- Job: the open-topped body of a 31 g desktop robot. Everything else mounts on it. 300 a year, little tooling money.
- Datum: nose end, centre of the underside.
- Lid: a snap-on trunking lid, 24 mm wide, from 7 to 48 mm back. Its top is 18 mm up; its barbs are 20.2 mm apart, 12 to 13.2 mm up, and start 19 mm back, well behind the circuit board.
- Leg strip: 8 mm wide, lies across the nose with its flat underside 10.6 mm up.
- Circuit board: upright, 21.6 mm wide, 1.6 mm thick, front face 8 mm back. Its 12 mm foot reaches down to the underside. The motor plugs push it backward, the cells' and the lid's plugs forward.
- Charge socket: 7.9 × 4.8 mm, against the board's back, mouth flush with the underside.
- Power switch: centre 3.5 mm back, M2 screws 15 mm apart across, 3 mm square knob travelling 3 mm across.
- Cells: 18 mm wide, 9.5 mm high with their tape, 17 to 47 mm back, lowered from above.
- Tail fork: 21.4 mm wide, slides in along the floor from behind.

The lid already belongs to 24 mm PVC cable trunking, so the matching base is the cheapest body: sawn to 48 mm, then milled. No mould is needed.

The floor and walls are 1 mm thick. The 22 mm inside width passes the tail fork with 0.3 mm each side. Higher up the walls step in to form the rib that the lid's barbs catch under. The opening there is still 18.6 mm, enough for the cells.

Over the first 9.7 mm the walls are milled down to 10.6 mm. That makes the seat for the leg strip, and the step it leaves stands 0.1 mm behind the board, so the board's upper corners bear on it when a motor plug is pushed in. The plugs at the board's back push it forward, against the leg strip's rear edge.

A 1.8 mm slot takes the board's foot and runs into an 8.7 mm wide window for the charge socket. The knob gets a 6.8 × 3.8 mm slot, and its screws 2.2 mm holes.

The model, in CadQuery:

```python
"""Channel."""

import cadquery as cq

BODY_W, BODY_H, WALL = 24, 18, 1
DECK_L = 41
FLANGE_H = 6
GROOVE, BARB_H, LEAD_IN, SNAP_PLAY = 0.5, 1.2, 0.8, 0.2
NOSE_L = 7
SCREW_HOLE_D = 2.2
WINDOW_PLAY, WINDOW_R = 0.4, 1  # round knob and charge socket, in the floor
STRIP_T = 1
STRIP_W = 8
STRAP_Z = -6.4  # top of the leg strip where it lies on the walls, from the lid's top
NOSE_WALL_H = BODY_H + STRAP_Z - STRIP_T
BOARD_T = 1.6
FOOT_W = 12
FOOT_R = 0.5
SEAT_PLAY = 0.1
BOARD_Y = STRIP_W - NOSE_L + BOARD_T
CHARGE_W = 7.9
CHARGE_T = 4.8
SLIDE_Y = -3.5
SLIDE_TRAVEL = 3
EAR_PITCH = 15
KNOB_W = 3
RIB_X = BODY_W / 2 - WALL - SNAP_PLAY
NECK_X = RIB_X - GROOVE


def both_sides(half):
    """A symmetric outline from its right half."""
    return [*half, *[(-x, y) for x, y in reversed(half)]]


def channel_outline():
    """Section of the trunking's base, from its underside: the walls step in and end in a rib for the lid's barbs."""
    out, ledge, top = BODY_W / 2, BODY_H - FLANGE_H - SNAP_PLAY, BODY_H - WALL
    catch = BODY_H - FLANGE_H + BARB_H + SNAP_PLAY
    return both_sides([(out, 0), (out, ledge), (NECK_X, ledge), (NECK_X, catch), (RIB_X, catch), (RIB_X, top - LEAD_IN), (NECK_X, top),
                       (RIB_X - WALL, top), (RIB_X - WALL, catch + WALL), (NECK_X - WALL, catch + WALL), (NECK_X - WALL, ledge - WALL),
                       (out - WALL, ledge - WALL), (out - WALL, WALL)])


STEP_Y = NOSE_L + BOARD_Y + SEAT_PLAY  # from the nose, as is CHARGE_END
CHARGE_END = NOSE_L + BOARD_Y + CHARGE_T + WINDOW_PLAY
FOOT_SLOT_L, FOOT_SLOT_W = FOOT_W + 2 * FOOT_R, BOARD_T + 2 * SEAT_PLAY
CHARGE_WINDOW_W = CHARGE_W + 2 * WINDOW_PLAY
CHARGE_WINDOW_L = CHARGE_END - STEP_Y + WINDOW_R
KNOB_SLOT_L, KNOB_SLOT_W = KNOB_W + SLIDE_TRAVEL + 2 * WINDOW_PLAY, KNOB_W + 2 * WINDOW_PLAY


def power_switch_holes(y):  # the knob's slot and two screw holes, as a tool to cut with
    floor = cq.Workplane("XY", origin=(0, y, 0))
    knob_slot = floor.rect(KNOB_SLOT_L, KNOB_SLOT_W).extrude(WALL).edges("|Z").fillet(WINDOW_R)
    screw_holes = (
        cq.Workplane("XY", origin=(0, y, 0))
        .rarray(EAR_PITCH, 1, 2, 1)
        .circle(SCREW_HOLE_D / 2)
        .extrude(WALL)
    )
    return knob_slot.union(screw_holes)


# seat for the strap; the board's upper corners bear on the step
strap_seat = cq.Workplane("XY", origin=(0, 0, NOSE_WALL_H)).box(BODY_W, STEP_Y, BODY_H, centered=(True, False, False))

# slot for the board's foot and window for the charge socket
foot_slot = (
    cq.Workplane("XY", origin=(0, STEP_Y - FOOT_SLOT_W / 2, 0))
    .slot2D(FOOT_SLOT_L + FOOT_SLOT_W, FOOT_SLOT_W)
    .extrude(WALL)
)
charge_window = (
    cq.Workplane("XY", origin=(0, CHARGE_END - CHARGE_WINDOW_L / 2, 0))
    .rect(CHARGE_WINDOW_W, CHARGE_WINDOW_L)
    .extrude(WALL)
    .edges("|Z and >Y")  # the other two corners lie within the foot's slot
    .fillet(WINDOW_R)
)

channel = (
    cq.Workplane("XZ")
    .polyline(channel_outline())
    .close()
    .extrude(-(NOSE_L + DECK_L))
    .cut(strap_seat)
    .cut(foot_slot)
    .cut(charge_window)
    .cut(power_switch_holes(NOSE_L + SLIDE_Y))
)

result = channel
```
